On a drone's camera gimbal this hub joins the roll motor's shaft to the arm that carries the camera. 20,000 a year.

Datum: the motor's mounting face. Distances run out from it along the shaft; angles are anticlockwise seen from the motor.

- Shaft: 3.98 mm, ending at 10. A notch 0.5 deep and 2.2 long, centred at 7, faces 180°.
- Front bearing: its inner ring, 5.4 across, faces out 0.6 inside the datum and is the hub's end stop. The shield round it has a 7 bore.
- Motor's carrier: from 0 to 2, with a 9.6 bore. Screw heads, 3 across, stand on it to 3.6 at radius 6.6, at 65, 180 and 295°. Rotation must stop against the outer two, about 43° each way.
- Surrounding boss: from 2 to 12, its bore 17.6 at 2 and widening to 18.5 at 12, with a 3 mm key hole at 7, at 180°.
- Arm: 2 mm sheet at 12.5, with a 6 mm bore and three countersunk M2 × 5 screws at radius 5.7, at 30, 150 and 270°.

Load: 20 N at the camera, 35 mm beyond the arm's face and 14.5 off the axis.

Shaft bore and arm seat must line up, or the camera wobbles as it rolls. I turn the hub from 6061 and cut bore and spigot in one set-up.

A 6.2 nose passes the shield's 7 mm bore and, chamfered to 5.4, touches only the bearing's inner ring. The body starts at 4.2, which clears the screw heads by 0.6. At 16.6 across it has 0.6 all round inside the boss where it starts, and 0.9 at the boss's end.

A 2.05 hole at radius 6.6 and 0° takes a 2 mm dowel, which meets the screw heads at 43° each way. The off-axis pull, 0.29 N m, puts 44 N on it. As the dowel sits in the hub, this load bypasses the set screw, an M2 at 7 that stands in the shaft's notch.

At 12.5 a 5.95 spigot, 1.5 long, centres the arm. Its three M2 threads are 3.8 deep for 3 mm of screw. The 0.70 N m of bending pulls at most about 38 N on one of them.

CAD program (build123d, mm):

```python
"""Roll hub. z = 0 is the motor's mounting face and +z points into the motor, so distances out along the shaft are negative z; 0° is +x."""

import math
from build123d import *

SHIELD_L = 3.6
BEARING_W = 3
INNER_RING = 5.4
SHAFT_D = 4
BEARING_Z = SHIELD_L - BEARING_W
BOLT_R = 6.6
CARRIER_T = 2
NOSE_D = 6.2
STOP_ROOM = 2.2
HUB_BODY = 16.6
PIN_HOLE = 2.05
PIN_SEAT = 4.8
SPIGOT_L = 1.5
HUB_TAPPED = (3.8, 4.8)
SPIGOT_PLAY = 0.05
LONG_SET = 7
ROLL_FACE = -56.5
ROLL_ARM_X = -69
HUB_BOLT_R = 5.7
ROLL_HUB_BOLTS = (30, 150, 270)
SPIGOT_D = 6
ADD, CUT = Mode.ADD, Mode.SUBTRACT


def tan(degrees):
    return math.tan(math.radians(degrees))


def polar(radius, angle):
    return radius * math.cos(math.radians(angle)), radius * math.sin(math.radians(angle))


def rod(d, z0, z1, draft=0, mode=ADD):
    """A round of diameter d at z0 that runs to z1 and widens by the draft on its way."""
    base = Plane((0, 0, z0), x_dir=(1, 0, 0), z_dir=(0, 0, z1 - z0))
    length = abs(z1 - z0)
    add(Solid.make_cone(d / 2, d / 2 + length * tan(draft), length, base) if draft else Solid.make_cylinder(d / 2, length, base), mode=mode)


def along_x(x=0, y=0, z=0):
    """A frame whose z runs along +x, whose x runs along +y."""
    return Location(Plane((x, y, z), x_dir=(0, 1, 0), z_dir=(1, 0, 0)))


def hub_holes(shoulder, set_z, end, stop_angle=0):
    """Shaft bore, stop pin and set screw."""
    rod(SHAFT_D, BEARING_Z, -end, mode=CUT)
    with Locations(polar(BOLT_R, stop_angle)):
        rod(PIN_HOLE, -shoulder, -shoulder - PIN_SEAT, mode=CUT)
    with Locations(along_x(0, 0, -set_z)):
        rod(2, 0, -12, mode=CUT)


length = ROLL_FACE - ROLL_ARM_X
steps = [(HUB_BODY, ROLL_FACE - ROLL_ARM_X)]
stop_angle = 0
bolts = ROLL_HUB_BOLTS

shoulder = CARRIER_T + STOP_ROOM
with BuildPart() as hub:
    rod(NOSE_D, BEARING_Z, -shoulder)
    chamfer(hub.edges().group_by(Axis.Z)[-1], (NOSE_D - INNER_RING) / 2)
    rod(HUB_BODY, -shoulder, -steps[0][1])
    for d, start, end in steps[1:]:
        rod(d, -start, -end)
    rod(SPIGOT_D - SPIGOT_PLAY, -length, -length - SPIGOT_L)
    chamfer(hub.edges().group_by(Axis.Z)[0], 0.3)
    hub_holes(shoulder, LONG_SET, length + SPIGOT_L, stop_angle)
    with Locations([polar(HUB_BOLT_R, angle) for angle in bolts]):
        rod(2, -length, HUB_TAPPED[0] - length, mode=CUT)
        rod(1.6, -length, HUB_TAPPED[1] - length, mode=CUT)

result = hub.part
```
